Two small hydraulic circuits on a mobile machine should share one manifold. One takes 29 L/min and drives two motors in series, both ways; the other takes 3.4 L/min and moves cylinders. Each has its own pump, directional valve and relief valve, set to 175 bar. They share one return.

- All four valves are M20 × 1.5 cartridges. Below the mounting face their ports lie at 22 mm (A), 36 (P), 50 (B) and 64 (T). The bore is threaded 14 mm deep, then steps down: 18.5 mm wide to a depth of 27 mm, 17.5 to 41, 16.5 to 55 and 15.5 to 69. The stepped bore needs a 15 mm pilot, 70 mm deep. A 24 mm hexagon tightens them.
- Seven hoses with M18 × 1.5 couplings leave upward.
- The deck has four M6 threads at (±19, ±38) mm from the block's centre.

It sits beside a diesel engine. We need 400 a year.

All valves and hoses point up, so the block can be fitted and served from above. It is 6061-T6, milled from plate and drilled from four sides; 400 a year don't justify a casting with cores.

The four cavities stand in a row, 38 mm apart, with 18 mm of metal between their threads and room for a socket. The block is 130 × 160 × 80 mm. The height leaves 5.5 mm under the pilot drill's point.

Each valve port has its own level, so 9 mm drillings can cross without meeting. The levels are 14 mm apart, which leaves 5 mm of wall. Where two hose ports share a row, the far one uses the deeper level and its drilling passes under the near one.

The pressure gallery is drilled from both ends and stops short of the middle, which keeps the pumps apart. The return gallery runs right through. All 32 L/min leave it by one 9 mm cross drilling at about 8.5 m/s; that is fast, but the run to the hose port is only 76 mm. Plugs M10 × 1 shut the drillings.

The model, in FreeCAD:

```python
"""Valve block. Stepped four-way cavities M20 x 1.5 and ports M18 x 1.5 (ISO 9974); plugs M10 x 1 shut the cross drillings.

The origin is the middle of the underside, and z points up to the valves; BLOCK_LEVELS are heights above the underside.
"""

import FreeCAD as App
import Part
from FreeCAD import Vector

CLEAR = {3: 3.4, 4: 4.5, 5: 5.5, 6: 6.6, 8: 9, 10: 11, 12: 13.5, 16: 17.5, 20: 22}
BLOCK_SIZE = (130, 160, 80)
BLOCK_ROWS = (-57, -19, 19, 57)
CAVITY_X, CAVITY_D, NEAR_PORT_X, FAR_PORT_X, PORT_D, BLOCK_SCREW = 38, 20, -2, -38, 18, (19, 38)
BLOCK_LEVELS, GALLERY_D = {"A": 58, "P": 44, "B": 30, "T": 16}, 9
CAVITY_THREAD, CAVITY_STEPS, CAVITY_PILOT = 14, [(18.5, 27), (17.5, 41), (16.5, 55), (15.5, 69)], (15, 70)  # diameter, depth


def revolved(profile):
    """A solid of revolution about z from (diameter, z) points."""
    points = [Vector(d / 2, 0, z) for d, z in profile]
    face = Part.Face(Part.makePolygon([*points, points[0]]))
    return face.revolve(Vector(0, 0, 0), Vector(0, 0, 1), 360)


def rod(d, a, b):
    """A cylinder from a to b."""
    a, b = Vector(*a), Vector(*b)
    return Part.makeCylinder(d / 2, (b - a).Length, a, b - a)


def blind(d, mouth, way, deep, drill=None):
    """A drilled hole with its point; with drill, it is tapped to d for deep and drilled on at the core size."""
    core, bottom = drill or (d, deep)
    shape = [(0, -1), (d, -1), (d, deep), *([(core, deep), (core, bottom)] if drill else []), (0, bottom + 0.3 * core)]
    hole = revolved(shape)
    hole.Placement = App.Placement(Vector(*mouth), App.Rotation(Vector(0, 0, 1), Vector(*way)))
    return hole


def four(x, y):
    return [(x, y), (-x, y), (-x, -y), (x, -y)]


BLOCK_SCREWS = four(*BLOCK_SCREW)
BLOCK_PORTS = [(x, y, level) for y, levels in zip(BLOCK_ROWS, ("AB", " P", "PT", "AB")) for x, level in zip((NEAR_PORT_X, FAR_PORT_X), levels) if level != " "]
PORT_DEEP, PLUG_D, PLUG_DEEP = 16, 10, 9
GALLERY_MOUTHS = [((BLOCK_SIZE[0] / 2, y, BLOCK_LEVELS[level]), (1, 0, 0)) for _, y, level in BLOCK_PORTS]
GALLERY_MOUTHS += [((CAVITY_X, side * BLOCK_SIZE[1] / 2, BLOCK_LEVELS[level]), (0, side, 0)) for side in (1, -1) for level in "PT"]


def cavity_profile(thread):
    """A cartridge's thread and sealing steps, from the block's face down."""
    steps = [(CAVITY_D, thread), *CAVITY_STEPS]
    return [(d, -z) for (d, deep), top in zip(steps, [0, *[deep for _, deep in steps]]) for z in (top, deep)]


(wide, long, high), (pilot, deep) = BLOCK_SIZE, CAVITY_PILOT
valve = Part.makeBox(wide, long, high, Vector(-wide / 2, -long / 2, 0))
cavity = revolved([(0, 0), *cavity_profile(CAVITY_THREAD), (0, -CAVITY_STEPS[-1][1])])
for y in BLOCK_ROWS:
    valve = valve.cut(blind(pilot, (CAVITY_X, y, high), (0, 0, -1), deep))
    valve = valve.cut(cavity.translated(Vector(CAVITY_X, y, high)))
for x, y, level in BLOCK_PORTS:
    valve = valve.cut(blind(PORT_D, (x, y, high), (0, 0, -1), PORT_DEEP, (PORT_D - 1.5, high - BLOCK_LEVELS[level] - 2)))
    valve = valve.cut(blind(GALLERY_D, (wide / 2, y, BLOCK_LEVELS[level]), (-1, 0, 0), wide / 2 - x))
valve = valve.cut(rod(GALLERY_D, (CAVITY_X, -long / 2, BLOCK_LEVELS["T"]), (CAVITY_X, long / 2, BLOCK_LEVELS["T"])))
for side in (1, -1):
    valve = valve.cut(blind(GALLERY_D, (CAVITY_X, side * long / 2, BLOCK_LEVELS["P"]), (0, -side, 0), long / 2 - BLOCK_ROWS[2]))
for mouth, outward in GALLERY_MOUTHS:
    valve = valve.cut(rod(PLUG_D, mouth, Vector(*mouth) - Vector(*outward) * PLUG_DEEP))
for x, y in BLOCK_SCREWS:
    valve = valve.cut(rod(CLEAR[6], (x, y, high), (x, y, 0)))

result = valve.removeSplitter()
Part.show(result)
```
